The front of a kit-built toy car needs a see-through hood from its nose up to its motor unit. Datum: the middle of the nose rod's top face; distances run rearward and up.

- The nose rod has two upright holes, 10 mm to each side of the datum, with a 7.97 mm waist at 5 mm depth. The hood is held here only.
- A frame crosses under it from 55 to 65 mm, with its top at 40 mm. Keep clear of it.
- The motor unit's flat top lies at 35 mm height and begins at 65 mm. The tail rests on it.
- Pegs stand on that top from 75 mm on; end before them.
- For other models, the tail offers two 8 mm peg holes facing rearward, 10 mm to each side and 40 mm up.
- Children press it on and pull it off, at less than 50 N a joint. 20,000 a year.

A clear part with springy fixings rules out brittle plastics, so I mould it in polycarbonate.

The body is one curved sheet about 1.6 mm thick and 31 mm wide. It climbs from the nose in three arcs, passes just over the frame and ends at 72.5 mm, ahead of the pegs.

At the nose two slit studs, 8.18 mm at the root, go into the rod. Above each, a 9.3 mm tube joins the stud to the sloping sheet. Stud and tube are hollow right through, so no thick lump is left to sink and show in the clear plastic.

At the tail two lugs hang from the sheet, 5 mm long and rounded to a 5 mm radius about the peg holes. With the holes at 40 mm, their undersides come to 35 mm and lie on the motor unit. The tail needs no fixing of its own. The peg holes run 8.2 mm deep, 3.2 mm past the lugs, to make room for the kit's 8 mm pegs. There they groove the sheet's underside, about 5 mm wide each, and leave it only 0.7 mm thick at their front ends.

The part in CadQuery (millimetres):

```python
"""Hood."""

from math import radians, tan
import cadquery as cq

DRAFT, ROUND_DRAFT = 0.5, 0.8  # flat walls; cores and posts
SLOPE, ROUND_SLOPE = tan(radians(DRAFT)), tan(radians(ROUND_DRAFT))
LEAD_IN = 0.4
GRID = 10
MOUTH_D = 8.7
MOUTH_DEPTH = 0.5
SOCKET_DEPTH = 8.2
HOLE_WAIST = 7.97  # where the draft ends; the moulds of holes, pegs and studs must be tuned to 0.01
PEG_BORE = 5.2
PEG_REACH = 8
STUD_D, STUD_DRAFT, SLIT_W = 8.18, 0.65, 1.4  # studs are 0.1 tight at the hole's waist and slit, so that they spring and a hand parts them with about 30 N
HOOD_W = 30.9  # at the nose; its edges have draft
HOOD_TOP = [(-4.9, 0), (10, 19.7), (20, 26.6), (29.2, 29.9), (37, 36.2), (54, 42.2), (72.5, 46)]
HOOD_UNDER = [(-3.1, 0), (11, 18.4), (20.6, 25.1), (30, 28.5), (37.8, 34.8), (54.4, 40.7), (72.5, 44.4)]
HOOD_TUBE_D, LUG_D, LUG_L, LUG_Z = 9.3, 10, 5, 40  # the lugs have the kit's peg hole
HOOD_MARK_D, HOOD_MARK_X = 3, 69
HOOD_MIDDLE = [((a + c) / 2, (b + d) / 2) for (a, b), (c, d) in zip(HOOD_TOP, HOOD_UNDER)]


def turned(*profile):
    """A round body about Z, from (radius, z) corners."""
    return cq.Workplane("XZ").polyline(profile).close().revolve(360, (0, 0, 0), (0, 1, 0))


def post(d, z0, z1, at=(0, 0)):
    """A round post, or the core of a hole, that narrows by the draft from z0 to z1."""
    body = turned((0, z0), (d / 2, z0), (d / 2 - abs(z1 - z0) * ROUND_SLOPE, z1), (0, z1))
    return body.translate((*at, 0))


def block(x0, x1, y0, y1, z0, z1):
    """A pad, rib or pocket that narrows by the draft from z0 to z1."""
    plane = cq.Plane(((x0 + x1) / 2, (y0 + y1) / 2, z0), (1, 0, 0), (0, 0, 1 if z1 > z0 else -1))
    return cq.Workplane(plane).rect(abs(x1 - x0), abs(y1 - y0)).extrude(abs(z1 - z0), taper=DRAFT)


def socket():
    """The kit's peg hole, down from z = 0, with its stepped mouth; a blind one goes on past the waist."""
    waist, entry = GRID / 2, MOUTH_DEPTH + LEAD_IN
    return turned(
        (0, 0),
        (MOUTH_D / 2, 0),
        (MOUTH_D / 2 - 0.02, -MOUTH_DEPTH),
        (HOLE_WAIST / 2 + (waist - entry) * ROUND_SLOPE, -entry),
        (HOLE_WAIST / 2, -waist),
        (HOLE_WAIST / 2 - (SOCKET_DEPTH - waist) * SLOPE, -SOCKET_DEPTH),
        (0, -SOCKET_DEPTH),
    )


def stud(d=STUD_D, reach=PEG_REACH):
    """A moulded-on peg of spring jaws, up from z = 0 and rooted a little below it."""
    tip_r = d / 2 - (reach - LEAD_IN) * tan(radians(STUD_DRAFT))
    return (
        turned((0, -0.2), (d / 2, -0.2), (tip_r, reach - LEAD_IN), (tip_r - LEAD_IN, reach), (0, reach))
        .cut(post(PEG_BORE, reach, 0))
        .cut(block(-SLIT_W / 2, SLIT_W / 2, -d, d, reach, LEAD_IN))
    )


def arcs(line, points):
    """Goes on from the first point through the others, two to an arc."""
    for k in range(1, len(points), 2):
        line = line.threePointArc(points[k], points[k + 1])
    return line


def hood_section():
    line = arcs(cq.Workplane("XZ").moveTo(*HOOD_TOP[0]), HOOD_TOP)
    return arcs(line.lineTo(*HOOD_UNDER[-1]), HOOD_UNDER[::-1]).close()


def under_hood(curve, width, reach):
    """All that lies under three arcs of the hood."""
    (x0, z0), (x1, z1) = curve[0], curve[-1]
    return (
        arcs(cq.Workplane("XZ").moveTo(x0, z0), curve)
        .lineTo(x1 + reach, z1)
        .lineTo(x1 + reach, -reach)
        .lineTo(x0 - reach, -reach)
        .lineTo(x0 - reach, z0)
        .close()
        .extrude(width / 2, both=True)
    )


tail, roof = HOOD_TOP[-1]
tube_r = HOOD_TUBE_D / 2
tube = turned((0, 0), (tube_r, 0), (tube_r + 2 * GRID * ROUND_SLOPE, 2 * GRID), (0, 2 * GRID))

lug_plane = cq.Workplane("YZ", origin=(tail - LUG_L, 0, LUG_Z))
lug_neck = (
    lug_plane.polyline([
        (-LUG_D / 2, 0),
        (LUG_D / 2, 0),
        (LUG_D / 2 + 0.08, roof - LUG_Z),
        (-LUG_D / 2 - 0.08, roof - LUG_Z),
    ])
    .close()
    .extrude(LUG_L)
)
lug_front = (  # draft on the lugs' front
    cq.Workplane("XZ")
    .polyline([(tail - LUG_L, roof), (tail - LUG_L, roof - 12), (tail - LUG_L + 0.2, roof - 12)])
    .close()
    .extrude(HOOD_W, both=True)
)
lug = lug_plane.circle(LUG_D / 2).extrude(LUG_L).union(lug_neck).cut(lug_front)

side = tube.union(lug)
part = (
    side.translate((0, -GRID, 0))
    .union(side.translate((0, GRID, 0)))
    .intersect(under_hood(HOOD_MIDDLE, 2 * HOOD_W, GRID))
    .union(hood_section().extrude(HOOD_W, both=True))
    .intersect(block(-GRID, tail + GRID, -HOOD_W / 2, HOOD_W / 2, 0, roof + 1))
)
for y in (-GRID, GRID):
    part = (
        part.union(stud().rotate((0, 0, 0), (1, 0, 0), 180).translate((0, y, 0)))
        .cut(post(PEG_BORE + 0.3, 1.5 * GRID, -0.5, (0, y)))
        .cut(socket().rotate((0, 0, 0), (0, 1, 0), 90).translate((tail, y, LUG_Z)))
    )
part = part.union(post(HOOD_MARK_D, roof - 1.2, roof - 3, (HOOD_MARK_X, 0)))  # an ejector's pad between the lugs

result = part
```
